In a spring-applied brake this plate is pushed against a friction disc by springs and pulled back by a ring magnet.

- Magnet face: 110 mm across, poles at 44 to 66 and 92 to 110 mm diameter. Flux at pull-in is about 1.5 mWb, crossing from one pole to the other through this plate.
- Six springs of 76 N press at radius 50.5 mm, at 15° and every 60°.
- Three posts of 7 mm at radius 50.5, at 45°, 165° and 285°, guide it and take its share of the torque, 7.5 N m.
- Three screws with 7 mm heads, at 105°, 225° and 345° on the same radius, are driven through it.
- A toothed hub of 42 mm turns inside it.
- Friction ring: 70 to 92 mm diameter.
- Travel: 0.2 mm new, 0.35 worn.

Yearly quantity: 12,000. Surroundings: dry, up to 140 °C.

The plate is a magnetic path first, so it is mild steel, S235. At the inner pole's edge the flux crosses 2π × 33 × 4.8 = 995 mm², which gives about 1.5 T, still below saturation.

It is stamped 110 mm across to cover both poles. The posts and screws sit so near the rim that a closed hole would leave under 1 mm of web, so all six openings are slots that run out at the edge. The guide slots are 7.2 mm wide, 0.2 mm over the posts. The others are 8.5 mm and pass the screw heads. The springs press on the solid lands between.

Each post takes 7.5 N m / 50.5 mm / 3 = 50 N. The 46 mm bore clears the hub by 2 mm. With only 0.2 mm of travel, a bowed plate would drag, so both faces are ground to the 4.8 mm thickness.

The model, in CadQuery:

```python
"""Armature."""

import math

import cadquery as cq

BRAKE_D = 110
BRAKE_PCD = 101
GUIDE_ANGLE = 45
FIXING_ANGLE = 105
ARMATURE_T = 4.8
ARMATURE_BORE = 46
GUIDE_SLOT = 7.2
FIXING_SLOT = 8.5

plate = cq.Workplane("XY").circle(BRAKE_D / 2).circle(ARMATURE_BORE / 2).extrude(ARMATURE_T)

for width, angle in ((GUIDE_SLOT, GUIDE_ANGLE), (FIXING_SLOT, FIXING_ANGLE)):
    slots = (
        cq.Workplane("XY")
        .polarArray(BRAKE_PCD / 2 + 5, angle, 360, 3)
        .slot2D(10 + width, width)
        .extrude(ARMATURE_T)
    )
    plate = plate.cut(slots)

# Round the slot mouths where they break the rim
result = (
    plate.faces("#Z and %PLANE")
    .edges("|Z")
    .filter(lambda e: math.hypot(e.Center().x, e.Center().y) > BRAKE_D / 2 - 0.01)
    .fillet(2)
)
```
